- First gear of a robot vacuum's wheel drive, fixed on the motor shaft.
- Shaft: 2 mm, knurled, ending 7 mm above the motor's mounting face (datum).
- It drives an acetal gear of 34 teeth, module 0.6, 20° pressure angle, profile shift −0.3, at a centre distance of 13.8 mm.
- That gear's teeth lie 2.5 to 5.5 mm above the datum and float 0.15 mm either way.
- Below is the case floor, 2.0 mm above the datum. Screw heads leave a radius of 5.7 mm free round the shaft.
- Reduction here: 34/12.
- Running: 5,700 rpm, 2 mN m, and 8 mN m at the current limit. Greased for life, in a closed case.
- Quantity: 200,000 a year.

The ratio fixes 12 teeth, and at 20 degrees a standard 12-tooth gear would be undercut. A profile shift of +0.3 avoids that and cancels the −0.3 of the mating gear, so the centre distance stays 13.8 mm.

The load is small: 8 mN m on a 3.6 mm pitch radius is 2.2 N, about 4 MPa at the tooth root. Acetal carries it easily and runs quietly in grease. Moulding gives finished teeth at 200,000 a year.

The bore is 1.98 mm, so the gear presses onto the knurled shaft with 0.02 mm interference. Some 2 mm of material remains between bore and tooth root. A 0.3 mm chamfer leads the shaft in.

At 3.6 mm long and set 0.3 mm above the case floor, the teeth reach from 2.3 to 5.9 mm and cover the mating gear wherever it floats. The tip radius of 4.35 mm clears the screw heads.

The part in build123d (millimetres):

```python
"""Wheel pinion. z = 0 is its lower end, 2.3 mm above the motor's mounting face."""

import math
from build123d import *

DRAFT = 1
PRESS = 0.02
LEAD_IN = 0.3
PINION, SHIFT, BACKLASH = 12, 0.3, 0.12
COARSE = 0.6
PINION_L = 3.6
WHEEL_MOTOR = 24.4, 31, 6, 1.2, 2, 8.5, 3


def polar(r, angle, x=0, y=0):
    return x + r * math.cos(math.radians(angle)), y + r * math.sin(math.radians(angle))


def lean(height, angle=DRAFT):
    return abs(height) * math.tan(math.radians(angle))


def turned(*profile, at=(0, 0)):
    """A profile of (r, z) turned about an upright axis."""
    face = Face(Wire.make_polygon([(r, 0, z) for r, z in profile]))
    return Solid.revolve(face, 360, Axis.Z).moved(Location((*at, 0), (0, 0, 90)))


def bore(x, y, mouth, end, d, angle=0, lead_in=LEAD_IN):
    """A hole with a lead-in chamfer at its mouth."""
    way = math.copysign(lead_in, end - mouth)
    return turned((0, mouth), (d / 2 + lead_in, mouth), (d / 2, mouth + way), (d / 2 - lean(end - mouth, angle), end), (0, end), at=(x, y))


def gear_outline(module, count, shift, turn=0):
    """One tooth lies on +x; turn counts in pitches."""
    pitch, pressure = module * count / 2, math.radians(20)
    base, root, tip = pitch * math.cos(pressure), pitch + module * (shift - 1.25), pitch + module * (shift + 0.95)
    involute = lambda a: math.tan(a) - a
    half = lambda r: math.degrees((module * (math.pi / 2 + 2 * shift * math.tan(pressure)) - BACKLASH / 2) / (2 * pitch) + involute(pressure) - involute(math.acos(min(base / r, 1))))
    start = max(base, root) if base - root > 0.2 else root
    at = lambda r, angle: Vector(*polar(r, angle))
    edges = []
    for k in range(count):
        mid = (k + turn) * 360 / count
        for way in (-1, 1):  # a flank is an arc through three points of its involute
            edges.append(Edge.make_three_point_arc(*(at(r, mid + way * half(r)) for r in (start, (start + tip) / 2, tip))))
            if start > root:
                edges.append(Edge.make_line(at(root, mid + way * half(start)), at(start, mid + way * half(start))))
        edges.append(Edge.make_line(at(tip, mid - half(tip)), at(tip, mid + half(tip))))
        edges.append(Edge.make_line(at(root, mid + half(start)), at(root, mid + 360 / count - half(start))))
    face = Face(Wire(edges))
    return face if face.normal_at().Z > 0 else -face


module = COARSE
length = PINION_L
shaft = WHEEL_MOTOR[4]

with BuildPart() as gear:
    extrude(gear_outline(module, PINION, SHIFT), length)
    add(bore(0, 0, 0, length, shaft - PRESS), mode=Mode.SUBTRACT)

result = gear.part
```
